- Mounted on the rear end of a spindle's drawbar, this part takes the release push and shows two sensors where the drawbar is.
- Datum: the end of the drawbar's tail with no tool in. The tail moves 3 mm forward with a tool clamped and 7.5 mm when released.
- Tail: M12×1 male thread from 10 to 2 mm ahead of its end, then a 10 mm tip. A 1 mm shim, 5 × 10 mm, lies on the end and takes the push. Air passes through a 4 mm hole.
- Push rod: 12 mm across, its edge broken by 0.4 mm, tip 6.5 mm behind the datum. It must stay 1 to 3 mm clear with no tool in, and pushes with up to 5.9 kN.
- Sensors: inductive, 5 mm face, range 1 mm, faces 17.5 mm from the axis. "Released" sits 16.2 mm ahead and switches at 7.2 mm of travel. "Clamped" sits 2.75 mm ahead and sees metal only near 3 mm.
- 24,000 rpm, a million pushes, 1,500 a year.

Both sensors need steel within 1 mm at set positions and none near them otherwise. The nut therefore has two bands, 34 mm across and 2.5 mm wide, which pass the sensor faces at 0.5 mm. The groove between them is 4 mm deep, far out of range.

The front band's edge lies 9 mm ahead of the datum, so it reaches the middle of the "released" sensor after 16.2 − 9 = 7.2 mm. The rear band faces the "clamped" sensor squarely at 3 mm and covers about 60% of it. With no tool in, it covers under 10%.

The push rod bears on a 20 mm boss, 1.5 mm from its tip at rest. Directly under it a 4 mm floor presses on the shim, so the push goes into the tail's end and not through the thread. The rod's contact pressure is 5,900 / 83 = 71 MPa. The nut is turned from 42CrMo4 and hardened for a million hits. A 4 mm hole passes the air, and flats 17 mm across take a spanner.

The model, in OpenSCAD:

```openscad
// Target nut. Screwed down on the shim; the push rod bears on its end.
// Z runs rearward from the nut's front face, which lies 9 mm ahead of the datum (the tail's end).
// TAIL_END and TARGET_Z, the place of that front face, are measured from the gauge line at the spindle's front end.

$fn = 96;

SEAT_EDGE = 0.2;  // broken edges, small where a narrow shoulder seats
TAIL_END = 404;
SHIM_T = 1;
TARGET_Z = 395;
TARGET_D = 34;
TARGET_L = 14;
BANDS_L = 10.5;
BAND = 2.5;

TARGET_THREAD = [12, 1];  // diameter, pitch
TARGET_FLOOR = TAIL_END + SHIM_T - TARGET_Z;
TARGET_FLATS = [17, BANDS_L, TARGET_L];  // across, from z, to z

BOSS_D = 20;
GROOVE_D = TARGET_D - 8;
RELIEF_D = 11;
BORE_D = 4;
eps = 0.01;

// Half section, rearward along the outside first, then back through the bore.
module section() {
    e = SEAT_EDGE;
    polygon([
        // bands, with the groove between them
        [TARGET_D / 2 - e, 0],
        [TARGET_D / 2, e],
        [TARGET_D / 2, BAND],
        [GROOVE_D / 2, BAND],
        [GROOVE_D / 2, BANDS_L - BAND],
        [TARGET_D / 2, BANDS_L - BAND],
        [TARGET_D / 2, BANDS_L - e],
        [TARGET_D / 2 - e, BANDS_L],
        // boss
        [BOSS_D / 2, BANDS_L],
        [BOSS_D / 2, TARGET_L - e],
        [BOSS_D / 2 - e, TARGET_L],
        // bore
        [BORE_D / 2 + e, TARGET_L],
        [BORE_D / 2, TARGET_L - e],
        [BORE_D / 2, TARGET_FLOOR],
        [RELIEF_D / 2, TARGET_FLOOR],
        [RELIEF_D / 2, TARGET_FLOOR - 1.5],
        // thread
        [TARGET_THREAD[0] / 2, TARGET_FLOOR - 1.5],
        [TARGET_THREAD[0] / 2, e],
        [TARGET_THREAD[0] / 2 + e, 0]
    ]);
}

module flats(across, start, end) {
    for (a = [0, 180])
        rotate(a)
            translate([across / 2, -across, start])
                cube([across, 2 * across, end - start + eps]);
}

difference() {
    rotate_extrude() section();
    flats(TARGET_FLATS[0], TARGET_FLATS[1], TARGET_FLATS[2]);
}
```
